After the coils are drawn into a stator, each slot still has an open mouth toward the rotor. Design the closure.

The mouth is 2.4 mm wide. Just outside it, at radius 27.3 mm, the slot measures 4.45 mm between the paper liners on its sides, and it widens outward by 10 degrees on each side. The iron is 200 mm long; the liners stand out 2.5 mm beyond each end. The closure is pushed in lengthwise, in one stroke with the coil. It must hold the wire back from the rotor and leave at least 3 mm of path along the paper between wire and iron. Copper will fill whatever room you leave. Expect 140 °C, 155 °C at the trip, and varnish. 21,600 are needed a year.

A flat strip would close the mouth, but the wire would then be only a paper's thickness from the tooth tips at its edges. I fold the strip into a U instead. Its back shuts the mouth, and its legs lie inside the liners and lap them by 3.7 mm. Along the slot, that lap is the path between wire and iron.

The back is 4.45 mm wide over a 2.4 mm mouth, so it laps the tooth tips by about 1 mm on each side, folds included, and cannot fall through.

The material is aramid paper, 0.38 mm thick. It has to be stiff enough to be pushed 200 mm, and the folded legs stiffen it like a channel. The folds have an outside radius of 0.8 mm. It is 206 mm long, to stand out 3 mm at each end. If it ended level with liners that stand out 2.5 mm, the path from wire to iron round its ends would be that overhang and 0.38 mm of paper edge, 2.88 mm in all, where 3 mm is asked; at 206 mm it is 3.38 mm. Deeper in the slot the wire lies against the liner, whose edge is only 0.25 mm thick: with 2.5 mm of overhang that makes 2.75 mm. So I ask the liner's designer for 206 mm too, which makes it 3.25 mm and brings the ends level. Cutting and folding make it from a strip, and the varnish later bonds it in place.

The part in CadQuery (millimetres):

```python
"""Slot wedge. A U of aramid paper: its back shuts the slot's mouth, and its legs lie inside the liner."""

from math import cos, radians, tan
import cadquery as cq

STACK_L = 200
SLOTS = 18
TOOTH_W = 4.6
SLOT_IN = 27.3
LINER_T, CUFF = 0.25, 3  # the liners stand out 2.5 and are to grow to 3 as well
WEDGE_T, WEDGE_LEG, WEDGE_R = 0.38, 3.7, 0.8  # a U whose legs lap the liner: 3.7 mm from wire to iron along the slot, 3.38 mm round the ends


def slot_half_width(x, inset=0):
    """Teeth have parallel flanks, so a slot widens outward."""
    flank = radians(180 / SLOTS)
    return x * tan(flank) - (TOOTH_W / 2 + inset) / cos(flank)


def wedge_shape(inset=0):
    start, end = SLOT_IN + inset, SLOT_IN + WEDGE_LEG
    points = [(x, side * slot_half_width(x, LINER_T + inset)) for x, side in ((start, -1), (end, -1), (end, 1), (start, 1))]
    return cq.Sketch().polygon(points + points[:1]).vertices("<X").fillet(WEDGE_R - inset).reset()


length = STACK_L / 2 + CUFF
inside = cq.Workplane("XY").placeSketch(wedge_shape(WEDGE_T)).extrude(length, both=True)
wedge = cq.Workplane("XY").placeSketch(wedge_shape()).extrude(length, both=True).cut(inside)

result = wedge
```
